This section closes the horn end of a slim wing servo and mounts it. Millimetres: x from the output axis towards the motor, z up from the underside.

- Section below: 30 × 10, corners R1.5, centred at x 8.6. Its spigot (4.96 across, x 20) and lips (8.96 over both, x 1.8) stand 0.8 high.
- Output bearing: 8 × 2, top at z 7.6, up to 200 N. A 4.95 spline passes out; the horn needs the case to end at z 8.
- Gear pins: 1.38 at x 5.85, up to z 7.5; 1.08 at x 11.1, up to z 5.8.
- Gears with shims: 8.7 wheel on the output and 4.14 pinion at x 5.85, to z 5.58; wheels up to 8.4 on both pins, to z 3.06.
- Motor pinion and shaft: 2.9 across, x 15.3, up to z 0.
- Four M1.6 screws, 27 × 7 apart; heads 2.8 × 0.9, not proud.
- Wing frame: 3 mm holes along y, 36 apart about x 8.6, z 4; tabs 2 thick, mid-plane.
- 3,000 a year.

Bearing and pins must agree with the section below, so their seats are milled in one set-up, in 6061-T6. A casting would need the same cuts, plus a die.

The bearing is pressed into a 7.99 mm seat against a 0.4 mm shoulder, relieved so that the inner ring turns free. The spline leaves through a 5.6 mm hole. The pin holes are cut to the pins' own diameters, for a push fit without play.

The gear room is 9 mm wide. That leaves 0.5 mm walls and 0.15 mm round the largest wheel. Its ceiling steps down to z 3.08 at the small pin, which gains a longer hole.

Recesses 1.2 mm deep sink the screw heads by 0.3 mm. The ears run the full 8 mm height and end 1.5 mm beyond their holes, 42 mm overall. The spigot's socket goes 6 mm deep, which takes out about 0.3 g. A small relief clears the motor pinion.

The part in build123d (millimetres):

```python
"""Top case. Its origin is the middle of its underside, so the output axis stands at x -8.6. UPPER_SEAM, TOP and the other levels count from the foot of the whole servo; z() turns them into heights above the underside."""

from build123d import *

LENGTH, WIDTH, CORNER = 30, 10, 1.5
UPPER_SEAM = 28.5
TOP = 36.5
TOP_H = TOP - UPPER_SEAM
EDGE, EAR_EDGE = 0.3, 0.2
LEAD_IN = 0.3
EAR_SPAN, EAR_PITCH, EAR_T, EAR_R, EAR_HOLE = 42, 36, 2, 1.5, 3
RECESS, RECESS_DEPTH = 3.1, 1.2
SLOT_HEAD = 26
SPLINE_HOLE = 5.6
ROOM_W, ROOM_R = 9, 1.6  # inside of the case
SPIGOT_D, SPIGOT_X, SOCKET_DEPTH = 5, 11.4, 6  # pilot between middle and top case
SCREW_HOLE = 1.7
SCREW_X, SCREW_Y = LENGTH / 2 - CORNER, WIDTH / 2 - CORNER
SCREWS = [(sx * SCREW_X, sy * SCREW_Y) for sx in (-1, 1) for sy in (-1, 1)]
CENTRES = [4.2, 5.25, 5.25, 5.25, 5.85]
FACES = [0.5, 0.5, 0.8, 1.6, 2.5]
WHEEL_GAP = 0.12
OUTPUT_X = -8.6
PIN_B_X = OUTPUT_X + CENTRES[4]
PIN_A_X = PIN_B_X + CENTRES[1]
MOTOR_X = PIN_A_X + CENTRES[0]
GEAR_X = [PIN_A_X, PIN_B_X, PIN_A_X, PIN_B_X]
SHIM_T = 0.1
DECK_A = SLOT_HEAD + 1.5  # gear deck over the motor
LEVELS = [DECK_A + SHIM_T + sum(FACES[:k]) + k * WHEEL_GAP for k in range(5)]  # undersides of the wheels
CEILING_A, CEILING_B = LEVELS[3] + FACES[3] + WHEEL_GAP + SHIM_T, LEVELS[4] + FACES[4] + WHEEL_GAP
GEAR_BORES = [1.1, 1.4] * 2  # pin B carries the last mesh, 235 N in all at stall
PIN_PLAY, PRESS = 0.02, 0.01  # the play allows for the bore closing as its wheel is pressed on
PIN_DIAMETERS = [bore - PIN_PLAY for bore in GEAR_BORES[:2]]
PIN_FEET, PIN_LENGTHS = [SLOT_HEAD + 0.3, 25], [8, 11]
PIN_HEADS = [foot + length + 0.1 for foot, length in zip(PIN_FEET, PIN_LENGTHS)]  # ends of the holes in the top case
PIN_TIP = 0.2
PIN_BOSS = 1.5
CEILING_LEADS = [LEAD_IN, PIN_TIP]
MOTOR_RELIEF_D, MOTOR_RELIEF_H = 3.4, 0.6  # in the top case, over the end of the shaft and its pinion
UPPER_BEARING, LOWER_BEARING = (5, 8, 2), (3, 6, 2)
UPPER_BEARING_Z = CEILING_B
UPPER_SEAT_Z = UPPER_BEARING_Z + UPPER_BEARING[2]
UPPER_SEAT, LOWER_SEAT = (size[1] - PRESS for size in (UPPER_BEARING, LOWER_BEARING))  # N7: each bearing stays in its case section
RING_RELIEF_D = 6.6
RING_RELIEF_H = 0.1
UP = (Align.CENTER, Align.CENTER, Align.MIN)


def outline(grow=0):
    """The plan of the case."""
    with BuildSketch() as plan:
        RectangleRounded(LENGTH + 2 * grow, WIDTH + 2 * grow, CORNER + grow)
    return plan.sketch


def strip(x0, x1, width, radius=0, y=0):
    """A rectangle from x0 to x1."""
    with BuildSketch() as plan:
        with Locations(((x0 + x1) / 2, y)):
            RectangleRounded(x1 - x0, width, radius) if radius else Rectangle(x1 - x0, width)
    return plan.sketch


def disc(x, d):
    with BuildSketch() as plan:
        with Locations((x, 0)):
            Circle(d / 2)
    return plan.sketch


def at(z, sketch):
    return Plane.XY.offset(z) * sketch


def rim(part, x, y, z, d):
    """The edges of a round mouth."""
    arcs = part.edges().filter_by(GeomType.CIRCLE)
    return [e for e in arcs if abs(e.radius - d / 2) < 1e-4 and (e.arc_center - Vector(x, y, z)).length < 1e-4]


def ear_plan():
    """Both ears, seen along y."""
    with BuildSketch() as plan:
        with Locations((0, TOP_H / 2)):
            RectangleRounded(EAR_SPAN, TOP_H, EAR_R)
            with GridLocations(EAR_PITCH, 0, 2, 1):
                Circle(EAR_HOLE / 2, mode=Mode.SUBTRACT)
    return plan.sketch


def recess_plan():
    """The corner recesses for the screw heads, open to both sides."""
    with BuildSketch() as plan:
        with GridLocations(LENGTH + 2 * RECESS, WIDTH + 2 * RECESS, 2, 2):
            RectangleRounded(4 * RECESS, 4 * RECESS, RECESS - CORNER)
    return plan.sketch


def gear_room():
    """In the top case, over all wheels."""
    with BuildSketch() as plan:
        with Locations(((OUTPUT_X + PIN_A_X) / 2, 0)):
            SlotCenterToCenter(PIN_A_X - OUTPUT_X, ROOM_W)
    return plan.sketch


def wheel_room():
    """In the top case, over the output wheel and the last pinion; it ends at the boss of pin A."""
    with BuildSketch() as plan:
        add(strip(OUTPUT_X, PIN_A_X - PIN_BOSS, ROOM_W))
        fillet(plan.vertices().group_by(Axis.X)[-1], ROOM_R)
        add(disc(OUTPUT_X, ROOM_W))
    return plan.sketch


z = lambda height: height - UPPER_SEAM
with BuildPart() as case:
    extrude(outline(), TOP_H)
    extrude(at(TOP_H, recess_plan()), -RECESS_DEPTH, mode=Mode.SUBTRACT)
    chamfer(case.edges().group_by(Axis.Z)[-1], EDGE)
    with BuildPart() as ears:
        extrude(Plane.XZ * ear_plan(), EAR_T / 2, both=True)
        chamfer([e for f in ears.faces().filter_by(Axis.Y) for e in f.edges()], EAR_EDGE)
    extrude(gear_room(), z(CEILING_A), mode=Mode.SUBTRACT)
    extrude(wheel_room(), z(CEILING_B), mode=Mode.SUBTRACT)
    extrude(disc(MOTOR_X, MOTOR_RELIEF_D), MOTOR_RELIEF_H, mode=Mode.SUBTRACT)
    extrude(disc(SPIGOT_X, SPIGOT_D), SOCKET_DEPTH, mode=Mode.SUBTRACT)
    for d, height in (UPPER_SEAT, UPPER_SEAT_Z), (RING_RELIEF_D, UPPER_SEAT_Z + RING_RELIEF_H), (SPLINE_HOLE, TOP):
        extrude(disc(OUTPUT_X, d), z(height), mode=Mode.SUBTRACT)
    for x, d, head in zip(GEAR_X, PIN_DIAMETERS, PIN_HEADS):
        extrude(disc(x, d), z(head), mode=Mode.SUBTRACT)
    with Locations(*SCREWS):
        Cylinder(SCREW_HOLE / 2, TOP_H, align=UP, mode=Mode.SUBTRACT)
    mouths = (OUTPUT_X, CEILING_B, UPPER_SEAT, LEAD_IN), (SPIGOT_X, UPPER_SEAM, SPIGOT_D, LEAD_IN), *zip(GEAR_X, (CEILING_A, CEILING_B), PIN_DIAMETERS, CEILING_LEADS)
    for x, height, d, lead in mouths:
        chamfer(rim(case, x, 0, z(height), d), lead)

result = case.part
```
